A robot's bumper slides on four tabs, 2 mm thick, under a ledge of the base at z 21.3, and this part closes their guides from below and stops them (z up from the floor, x forward from the centre). The tabs' slots are made for guides of 6 mm at radius 118.5, at ±14 and ±62 degrees from the nose, where the base has a screw boss above each; a wall hit of 90 N reaches the two front guides, pointing aft. Two brush drives pass down at (80, ±79) with necks of 11.2 mm, brushes turn below z 15.5, a stair sensor looks down between x 113 and 121, y ±7.2, the base's belly hangs below the ledge out to radius 111.8, and the bumper's rubber comes back to radius 129; 100,000 a year.

All four guides sit on one arc, so a single flat strip carries them. It is 2 mm thick, from radius 112.5 to 127, and spans 66 degrees to each side. Its underside at z 16.7 clears the brushes by 1.2 mm, and its rim stays 2 mm inside the returning rubber.

Each guide is a 6 mm post that rises to the ledge. The posts set the gap at 2.6 mm, so tightening the screws can't pinch the 2 mm tabs. A 3.2 mm hole runs through each post for a screw into the boss above, which holds it at both ends. The ring of plastic left is 20 mm²; half of 90 N gives 2.2 MPa in shear.

ABS is strong enough, and will do as a slide at this light load. The strip is injection moulded with half-round notches, 13 mm across, for the brush necks, and one 15 mm wide for the stair sensor.

The part in build123d (millimetres):

```python
"""Bumper retainer. Closes the guides of the bumper's tabs from below."""

import math
from build123d import *

SIDES = (1, -1)  # left, right
WALL = 2
RIB_DRAFT = 0.6
CLEAR = 3.2
POST_D = 6
RETAINER_Z, RETAINER_R0, RETAINER_R1, RETAINER_ANGLE = 16.7, 112.5, 127, 66
LEDGE_Z = 21.3
SENSOR_R = 118.5
SENSOR_ANGLES = (14, 38, 62)
POST_ANGLES = (SENSOR_ANGLES[0], SENSOR_ANGLES[2])  # first and last of the base's bosses for its obstacle sensors; the retainer's screws enter them from below
CLIFFS = [((117, 0), 0), ((39.5, 105), 180), ((39.5, -105), 0)]  # place and turn
BRUSH_AT = (80, 79)


def polar(r, angle):
    return r * math.cos(math.radians(angle)), r * math.sin(math.radians(angle))


def paired(point):
    return [(point[0], s * point[1]) for s in SIDES]


def post(at, d, z0, z1, draft=RIB_DRAFT):
    """A boss or core pin of diameter d at z0, narrowing toward z1."""
    base, high = Plane((*at, z0), z_dir=(0, 0, z1 - z0)), abs(z1 - z0)
    if not draft:
        return Solid.make_cylinder(d / 2, high, base)
    return Solid.make_cone(d / 2, d / 2 - high * math.tan(math.radians(draft)), high, base)


posts = [at for a in POST_ANGLES for at in paired(polar(SENSOR_R, a))]
with BuildPart() as retainer:
    with BuildSketch(Plane.XY.offset(RETAINER_Z)):
        Circle(RETAINER_R1)
        Circle(RETAINER_R0, mode=Mode.SUBTRACT)
        Polygon((0, 0), polar(200, -RETAINER_ANGLE), (200, 0), polar(200, RETAINER_ANGLE), align=None, mode=Mode.INTERSECT)
        with Locations(*paired(BRUSH_AT)):
            Circle(6.5, mode=Mode.SUBTRACT)
        with Locations((CLIFFS[0][0][0] - 4, 0)):
            RectangleRounded(17, 15, 2, mode=Mode.SUBTRACT)
    extrude(amount=WALL)
    add([post(at, POST_D, RETAINER_Z + WALL, LEDGE_Z) for at in posts])
    add([post(at, CLEAR, RETAINER_Z, LEDGE_Z, -RIB_DRAFT) for at in posts], mode=Mode.SUBTRACT)

result = retainer.part
```
